The fuselage skin of our drone is two thin shells that meet edge to edge on a level seam. I need the member that runs behind that seam on one side, joins the shells and lines up the frames.

From the nose, it fits between a frame face at x = 140.5 and the firewall at x = 1662. The inside of the skin lies this far from the centreline: 84 mm at x = 141, 119 at 280, 136 at 500, 141 at 750, 127 at 1250 and 78 at 1662. The frames between can be notched to suit. A fuel tank reaches 108 mm from the centreline as far back as x = 1244, so stay clear of it. Aft of x = 1324 a rim glued underneath carries up to 1 kg of electronics, at 3.8 g. We need 200 a year, two to an aircraft.

I cut it flat from 4 mm plywood, already curved to the skin. A straight strip bent into place would push on the thin shells and spread the seam; this one lies there without stress.

It is 1,521 mm long, in one piece, with 0.1 mm for glue at each end. The outer edge follows the skin with a glue gap. The width is 12 mm all along: enough to key into the frames' notches and to give the rim below a broad glue face, while the inner edge still passes the rear end of the tank by about 7 mm.

The seam falls at mid-thickness, so each shell gets only 2 mm of edge to bond to. Over the whole length that is about 3,000 mm² a shell, and the frames hold the skin as well. It is still the joint to watch.

The piece is symmetrical through its thickness, so turned over it serves the other side.

CAD program (build123d, mm):

```python
"""Longeron."""

import math
from bisect import bisect
from functools import cache
from build123d import *

BOND = 0.1
SEAM = 0.5  # gap round a hatch or cover
PLY, THIN_PLY, THICK_PLY = 4, 3, 6
HULL_ROWS = [(0, 0, 318, 318, 2.2, 2.2), (30, 32, 284, 351, 2.3, 2.3), (135, 83, 247, 419, 2.7, 2.7), (280, 120, 234, 475, 3.2, 3.3),
             (500, 137, 233, 508, 3.5, 3.8), (750, 142, 238, 517, 3.5, 4), (1000, 141, 246, 506, 3.5, 4), (1250, 128, 261, 480, 3.3, 3.8),
             (1480, 103, 284, 452, 3, 3.2), (1668, 78, 306, 431, 2.7, 2.7)]
HULL_WALL, HULL_DRAFT = 1.2, 1.2
PART_Z = 355  # the widest line; the hull is two formed shells that meet here
NOSE_X, TAIL_X = 135, 1668
ROOT_Y = 104
FRAMES = {"nose": (NOSE_X - SEAM, THICK_PLY), "guide": (250, PLY), "battery": (329.5, THICK_PLY), "front leg": (480, THICK_PLY), "bay": (550, THICK_PLY), "tank": (617, THIN_PLY),
          "front tank": (672, PLY), "front wing": (792.5, THICK_PLY), "rear wing": (1069.5, THICK_PLY), "rear tank": (1192, PLY), "rear leg": (1248, THICK_PLY),
          "deck": (1318, THICK_PLY), "firewall": (TAIL_X - THICK_PLY, THICK_PLY)}  # station, thickness
LONGERON_W = 12
JOINERS, SLEEVE_END = ((1014, 8.5, 30, 25, 33), (1130, 9, 16, 13, 18)), 726  # station, height, outside, bore, outside of its sleeve
SLEEVE_PLAY = 0.2


def steps(a, b, count):
    return [a + (b - a) * k / (count - 1) for k in range(count)]


def fair(xs, ys):
    """The curve that a batten takes through the points, as a function."""
    gaps = [b - a for a, b in zip(xs, xs[1:])]
    rates = [(b - a) / h for a, b, h in zip(ys, ys[1:], gaps)]
    lean, load = [0.0], [0.0]
    for k in range(1, len(gaps)):
        pivot = 2 * (gaps[k - 1] + gaps[k]) - gaps[k - 1] * lean[-1]
        load.append((6 * (rates[k] - rates[k - 1]) - gaps[k - 1] * load[-1]) / pivot)
        lean.append(gaps[k] / pivot)
    bend = [0.0] * len(xs)
    for k in range(len(gaps) - 1, 0, -1):
        bend[k] = load[k] - lean[k] * bend[k + 1]

    def value(x):
        k = min(max(bisect(xs, x) - 1, 0), len(gaps) - 1)
        t = (x - xs[k]) / gaps[k]
        return ys[k] * (1 - t) + ys[k + 1] * t + gaps[k] ** 2 / 6 * (((1 - t) ** 3 - 1 + t) * bend[k] + (t ** 3 - t) * bend[k + 1])
    return value


def faired(rows, pace=lambda v: v):
    """All columns of a table as one smooth function of the first."""
    columns = [fair([pace(r[0]) for r in rows], [r[k] for r in rows]) for k in range(1, len(rows[0]))]
    return lambda v: [column(pace(v)) for column in columns]


def loop(*runs):
    """A closed outline: each run of points is a spline, and straight lines join the runs."""
    edges = []
    for run, following in zip(runs, runs[1:] + runs[:1]):
        if len(run) > 1:
            edges.append(Edge.make_spline([Vector(p) for p in run], parameters=list(range(len(run)))))
        if math.dist(run[-1], following[0]) > 1e-6:
            edges.append(Edge.make_line(run[-1], following[0]))
    return Wire(edges)


def pod(rows, widest=None, draft=0):
    """A streamlined body, as point(station, angle from +y over the top, depth under the surface) -> (y, z)."""
    row = faired(rows, lambda x: math.sqrt(max(x - rows[0][0], 1e-6)))

    def outside(x, angle):
        half, belly, crown, above, below = row(x)
        mid = widest(x) if widest else (belly + crown) / 2
        c, s = math.cos(math.radians(angle)), math.sin(math.radians(angle))
        n, high = (above, crown - mid) if s > 0 else (below, mid - belly)
        r = (abs(c) ** n + abs(s) ** n) ** (-1 / n)
        return (half - math.tan(math.radians(draft)) * high * abs(s) * r) * c * r, mid + high * s * r

    def point(x, angle, depth=0):
        at = x
        for _ in range(4 if depth else 0):
            (y0, z0), (y1, z1) = outside(at, angle - 0.1), outside(at, angle + 0.1)
            run = math.hypot(y1 - y0, z1 - z0)
            ny, nz = (z1 - z0) / run, (y0 - y1) / run
            (y, z), (y2, z2) = outside(at, angle), outside(at + 0.02, angle)
            slope = ((y2 - y) * ny + (z2 - z) * nz) / 0.02
            inward = depth / math.hypot(1, slope)
            at = x - slope * inward
        return (y - ny * inward, z - nz * inward) if depth else outside(x, angle)
    return point


hull = pod(HULL_ROWS, lambda x: PART_Z - (PART_Z - HULL_ROWS[0][2]) * max(1 - x / NOSE_X, 0) ** 2, HULL_DRAFT)


def stations(tip, start, end, count):
    """Stations that lie closer together toward a pod's tip."""
    return [tip + u * u for u in steps(math.sqrt(start - tip), math.sqrt(end - tip), count)]


def upward(face):
    return face if face.normal_at().Z > 0 else -face


def plate(outline, thick, cuts=(), extras=(), within=None):
    """A flat piece on z = 0: its outline, what is added to it, the zone that it keeps to, and its cut-outs."""
    with BuildPart() as piece:
        with BuildSketch():
            add([upward(face) for face in (outline, *extras)])
            if within:
                add(upward(within), mode=Mode.INTERSECT)
            for face in cuts:
                add(upward(face), mode=Mode.SUBTRACT)
        extrude(amount=thick, dir=(0, 0, 1))
    return piece.part


def longeron_edge(x):
    return hull(x, 0, HULL_WALL + BOND + 0.05)[0]


def behind(name):
    return sum(FRAMES[name])


@cache
def make_longeron():
    xs = stations(0, behind("nose") + BOND, FRAMES["firewall"][0] - BOND, 24)
    return plate(Face(loop([(x, longeron_edge(x), 0) for x in xs], [(x, longeron_edge(x) - LONGERON_W, 0) for x in xs[::-1]])), PLY)


ENDS = {-1: "Front", 1: "Rear"}
TUBES = {}  # outside, bore, length
for end, (_, _, outside, bore, sleeve) in zip(ENDS.values(), JOINERS):
    TUBES |= {f"{end} joiner": (outside, bore, 2 * (SLEEVE_END - SEAM)), f"{end} centre sleeve": (sleeve, outside + SLEEVE_PLAY, 2 * (ROOT_Y - SEAM)), f"{end} wing sleeve": (sleeve, outside + SLEEVE_PLAY, SLEEVE_END - ROOT_Y)}

result = make_longeron()
```
